In an air-driven oil pump, a small piston shuts the line's way back to the tank during each delivery stroke. It does so by pressing a ball onto a seat. Distances run from the shoulder on which the piston rests.

- Bore: 10 mm, 9 mm long, with a 1 mm lead-in at its open end; O-ring 7 × 1.5.
- Ball: 6 mm steel. On its seat its centre is 21.06 mm away, and it seals on a 4.24 mm circle. Between strokes it needs 1.5 mm of room to lift.
- Spring between piston and ball: 5.2 mm outside, 4.4 mm inside. It must start 9 mm from the shoulder.
- Pump pressure acts on the front, up to 70 bar; the back is open to the tank. The ball must be shut by 1.1 bar.
- Line pressure, also up to 70 bar, must not lift the ball during delivery.
- Mineral oil, -5 to 40 °C.
- Quantity: 1,000 a year.

What keeps the ball shut is a difference in area. The piston has 78 mm² and the ball's seat 14 mm², so at 70 bar the piston pushes with 550 N while the line pushes back with 99 N. At 1.1 bar, with oil over its whole front, it has about 9 N, which must beat spring and seal drag; the drag has to be tested.

All 550 N pass to the ball along a 3 mm circle, so I turn the part from quenched and tempered 42CrMo4. The 4 mm stem sees 550 / 12.6 = 44 MPa. Head, groove and cup are cut in one chucking and so share one axis.

The 9.95 mm head is 9 mm long, up to where the spring starts, and the stem guides the spring from inside. A total length of 17.1 mm leaves the ball its 1.5 mm. The 120° cup centres the ball.

The groove, 7.4 mm across its floor, squeezes the ring by 13%. It begins 2.5 mm from the front, so the ring stays clear of the bore's lead-in at full travel.

The model, in OpenSCAD:

```openscad
// Shuttle. A sealed piston; the cup in its stem presses the residual ball onto the vent seat.

$fn = 96;
eps = 0.01;

BLOCK_L = 105;
VENT_BORE = [16, 35];
SHUTTLE_BORE = [10, 52];
SHUTTLE_EDGE = 0.8;
SHUTTLE_D = 9.95;
SHUTTLE_HEAD = 9;
SHUTTLE_STEM = 4;
SHUTTLE_TRAVEL = 1.5;
SHUTTLE_GROOVE = [7.4, 2.5, 2.1];  // for the 7 x 1.5 ring: d, z, w
SHUTTLE_CUP = [3.5, 120];  // the cup's mouth and angle
VENT_CUP = [4.6, 90];
BALL_ROOM = [7.5, 6];
CHECK_BALL = 6;

// How far a ball's centre stands from the mouth of a countersink that it sits in.
function nest(ball, mouth, angle) =
    (ball - mouth * cos(angle / 2)) / 2 / sin(angle / 2);

SHUTTLE_X = BLOCK_L - SHUTTLE_BORE[1];
VENT_X = BLOCK_L - VENT_BORE[1];
RESIDUAL_BALL_X = VENT_X + BALL_ROOM[1] - nest(CHECK_BALL, VENT_CUP[0], VENT_CUP[1]);
SHUTTLE_L = RESIDUAL_BALL_X - nest(CHECK_BALL, SHUTTLE_CUP[0], SHUTTLE_CUP[1])
    - SHUTTLE_TRAVEL - SHUTTLE_X;

// A groove round the z axis.
module groove(size) {
    rotate_extrude()
        translate([size[0] / 2, size[1]])
            square(size[2]);
}

// A countersink that opens upwards, with its mouth at z = 0.
module cup(mouth, angle) {
    depth = mouth / 2 / tan(angle / 2);
    translate([0, 0, -depth])
        cylinder(h = depth + eps, r1 = 0, r2 = (depth + eps) * tan(angle / 2));
}

module head() {
    difference() {
        hull() {
            cylinder(h = SHUTTLE_HEAD, d = SHUTTLE_D - 2 * SHUTTLE_EDGE);
            translate([0, 0, SHUTTLE_EDGE])
                cylinder(h = SHUTTLE_HEAD - SHUTTLE_EDGE, d = SHUTTLE_D);
        }
        groove(SHUTTLE_GROOVE);
    }
}

module shuttle() {
    difference() {
        union() {
            head();
            cylinder(h = SHUTTLE_L, d = SHUTTLE_STEM);
        }
        translate([0, 0, SHUTTLE_L])
            cup(SHUTTLE_CUP[0], SHUTTLE_CUP[1]);
    }
}

shuttle();
```
